The owner of a robot vacuum lifts this frame out of the dust bin to clean the filter, and must not be able to put it back the wrong way round. It holds, from the dirty side, a mesh 0.5 mm thick, a foam sheet of 3 mm and a pleated element 56.6 × 39 × 17 mm, and its clean side carries a 3 mm foam gasket that seals on the bin's wall when pressed to 2.25 mm. Two rails, 61.6 mm apart and 16.8 mm high, stand at that wall: at their foot they leave 2 mm behind the pressed gasket, and they open upward by 6°, with at least 65.6 mm of width for whatever slides behind them. The lid closes 43.5 mm above the bin's floor; two wedges on it, one to each side of the middle, reach 2.6 mm lower, 24.25 to 26.85 mm from the wall. Suction is 1,800 Pa, and 100,000 are made a year.

Adding up the layers gives the depth: 0.5 + 3 + 17 mm, plus a 1.5 mm grille, makes 22 mm. The frame is an open ABS box, 61 × 43.4 mm, moulded in one shot, with eight windows in the grille that leave about 1,800 mm² for air.

Ears 2 mm thick stand out 2 mm on both sides of the gasket's face. They drop easily into the wide mouths of the rails, and at the foot they are wedged toward the wall. The rails hold only the foot; the lid's two wedges push the top of the grille the same way as the lid closes, and together they press the gasket by a quarter without a clip. Suction adds about 4 N in the same direction.

A rib 8 mm high down the middle of the grille is the finger grip. It is also the key: with the frame turned round, the rib meets the wall first and holds the grille 8 mm off it. The box then reaches 30 mm from the wall, under the lid's wedges, and the lid can't close; without the rib it would end at 22 mm, short of them. The rims are 2 mm wide, enough to glue the gasket to.

The model, in CadQuery:

```python
"""Filter frame. Its grille lies on z = 0, toward the dirt. Turned round, its grip holds it off the bin's wall, under the lid's wedges, so that the lid can't close."""

import cadquery as cq

DRAFT = 0.6
SIDES = (1, -1)  # right, left
FILTER_W = 61
FILTER_H = 43.4
FILTER_T = 22
FILTER_EAR = 2
FILTER_KEY = 8
MESH_Z = 1.5

w, h = FILTER_W - 4, FILTER_H - 4
top = cq.Workplane("XY", origin=(0, 0, FILTER_T))

body = top.placeSketch(
    cq.Sketch().rect(FILTER_W, FILTER_H).vertices().fillet(1)
).extrude(-FILTER_T, taper=DRAFT)
ears = top.placeSketch(
    cq.Sketch().rect(FILTER_W + 2 * FILTER_EAR, FILTER_H - 2).vertices().fillet(1)
).extrude(-FILTER_EAR)
key = cq.Workplane("XY").rect(1.6, FILTER_H - 2).extrude(-FILTER_KEY, taper=DRAFT)

pocket = top.rect(w, h).extrude(MESH_Z - FILTER_T, taper=DRAFT)
windows = cq.Workplane("XY").placeSketch(
    cq.Sketch()
    .push([(s * x, t * 9.9) for x in (7.6, 21.5) for s in SIDES for t in SIDES])
    .rect(12.4, 18.2)
    .reset()
    .vertices()
    .fillet(1)
).extrude(MESH_Z)

result = body.union(ears).union(key).cut(pocket).cut(windows)
```
